Each end of a washing robot's roller brush needs a plug that joins the tube inside the brush to a removable stub shaft. The tube is 50 mm outside and 46 mm inside, and a sleeve of 50 mm bore runs on 4 mm past its end. Measured from the sleeve's end, a 6 mm pin crosses tube and plug at 24 mm. The stub has a centring spigot 19.95 mm across and 3 mm long, and a flange held by four M5 screws on a 34 mm circle, which are undone at every brush change. Peak torque is 5 N m at 500 rpm. Everything is wet, and the plug is glued in as well as pinned. 800 a year go into new robots.

The stub is held by four screws alone, so the threads matter most. The plug is 6061-T6 with M5 threads 13 mm deep, of which the screws fill 10 mm, two diameters, which suits aluminium. The drilled holes end about 16 mm in and stay clear of the pin hole at 24 mm.

A collar 50 mm across and 4 mm thick butts on the tube's end and fills the sleeve's overhang, so the flange seats on solid metal level with the sleeve. The body behind it is 45.75 mm across, which leaves 0.125 mm all round for glue, and enters the tube by 30 mm, 10 mm past the pin's centre.

The 20 mm bore centres the stub's spigot and runs right through. Should the glue fail, the pin alone takes 5 N m as about 104 N at each tube wall. Turned from both ends, drilled in a jig and anodised.

CAD program (build123d, mm):

```python
"""Core plug."""

import math
from build123d import *

EDGE = 0.5  # lead-in chamfer
CORE_D = 50
CORE_WALL = 2
STUB_PCD = 34
SPIGOT = (20, 3)
CORE_PLUG_L, CORE_COLLAR, CORE_PIN, CORE_PIN_AT, CORE_TAP = 34, 4, 6, 24, 13
DOWN = (0, 0, -1)


def aim(at, way, x_dir=None):
    """A place whose z axis points along way."""
    return Location(Plane(at, x_dir or ((0, 1, 0) if abs(way[0]) > 0.9 else (1, 0, 0)), way))


def bolt_circle(d, count=4):
    return [(d / 2 * math.cos(a), d / 2 * math.sin(a)) for a in [math.tau * (k + 0.5) / count for k in range(count)]]


def rims(part, *circles):
    """The circular edges about the z axis with these (diameter, z)."""
    return [e for e in part.edges().filter_by(GeomType.CIRCLE) if any(abs(2 * e.radius - d) + (e.arc_center - Vector(0, 0, z)).length < 0.01 for d, z in circles)]


def stepped(start, *steps):
    """Half section of a turned shape about z: from start, each step is (diameter, z where it ends)."""
    points = [(0, start)]
    for d, z in steps:
        points += [(d / 2, points[-1][1]), (d / 2, z)]
    with BuildSketch(Plane.XZ) as section:
        Polygon(*points, (0, steps[-1][1]), align=None)
    return section.sketch


def drilled(d, depth, pilot, pilot_depth):
    """Half section of a blind tapped hole that goes down from z = 0, with the tap drill's point."""
    with BuildSketch(Plane.XZ) as section:
        Polygon((0, 0), (0, -pilot_depth - 0.3 * pilot), (pilot / 2, -pilot_depth), (pilot / 2, -depth), (d / 2, -depth), (d / 2, 0), align=None)
    return section.sketch


TAP_DRILL = {3: 2.5, 4: 3.3, 5: 4.2, 6: 5, 8: 6.8, 10: 8.5}
PITCH = {3: 0.5, 4: 0.7, 5: 0.8, 6: 1, 8: 1.25, 10: 1.5}


def tap_drill_depth(m, depth):
    return depth + math.ceil(2.5 * PITCH[m])


def tapped(m, depth):
    """The room of a blind metric thread."""
    with BuildPart() as hole:
        revolve(drilled(m, depth, TAP_DRILL[m], tap_drill_depth(m, depth)), Axis.Z)
    return hole.part


CORE_PLUG_D = CORE_D - 2 * CORE_WALL - 0.25

with BuildPart() as plug:
    revolve(stepped(0, (CORE_D, CORE_COLLAR), (CORE_PLUG_D, CORE_PLUG_L)), Axis.Z)
    Hole(SPIGOT[0] / 2)
    chamfer(rims(plug, (CORE_D, 0), (SPIGOT[0], 0), (CORE_PLUG_D, CORE_PLUG_L)), EDGE)
    with Locations(*[aim((*p, 0), DOWN) for p in bolt_circle(STUB_PCD)]):
        add(tapped(5, CORE_TAP), mode=Mode.SUBTRACT)
    with Locations(aim((0, 0, CORE_PIN_AT), (1, 0, 0))):
        Hole(CORE_PIN / 2)

result = plug.part
```
